When a small balancing robot falls forward, it lands on a lobe at the front of each 3 mm plywood side plate, with up to 0.2 J if one lobe takes it all. Design the piece that stiffens a lobe from its inner face; ten are needed a year.

Measured from the wheel axle (u up, v forward), the lobe's outer edge passes u = 9, v = 47.5, then a notch at u = 19.5, v = 41.5, and ends near u = 32. Behind it a slit runs from u = 8, v = 34.2 to u = 20, v = 30. The piece must stay inside these edges, so that the lobe itself meets the floor.

The lobe only needs thickness, and nothing has to pass through the piece. A plain strip does it, 23 × 7 mm, laser-cut from the same 3 mm plywood as the side plate, so it comes out of the offcuts.

Glued on, it brings the thickness under it to 6 mm, which makes that length several times as stiff against bending sideways. The glue face is about 155 mm², all of it flat.

The width comes from the notch. Laid at 15° along the lobe, a 7 mm strip passes about 0.7 mm inside the notch and stays clear of the slit. The corners are rounded 2.5 mm. The strip doesn't reach the narrow root at the lobe's lower end, which stays single.

The model, in CadQuery:

```python
"""Bumper doubler, about its own centre, with its length along x.
On the lobe the centre lies at u = 17.5, v = 38, and the upper end is turned 15° toward the rear."""

import cadquery as cq

PLY = 3
DOUBLER_L, DOUBLER_W, DOUBLER_R = 23, 7, 2.5

doubler = (
    cq.Workplane("XY")
    .rect(DOUBLER_L, DOUBLER_W)
    .extrude(PLY)
    .edges("|Z")
    .fillet(DOUBLER_R)
)

result = doubler
```
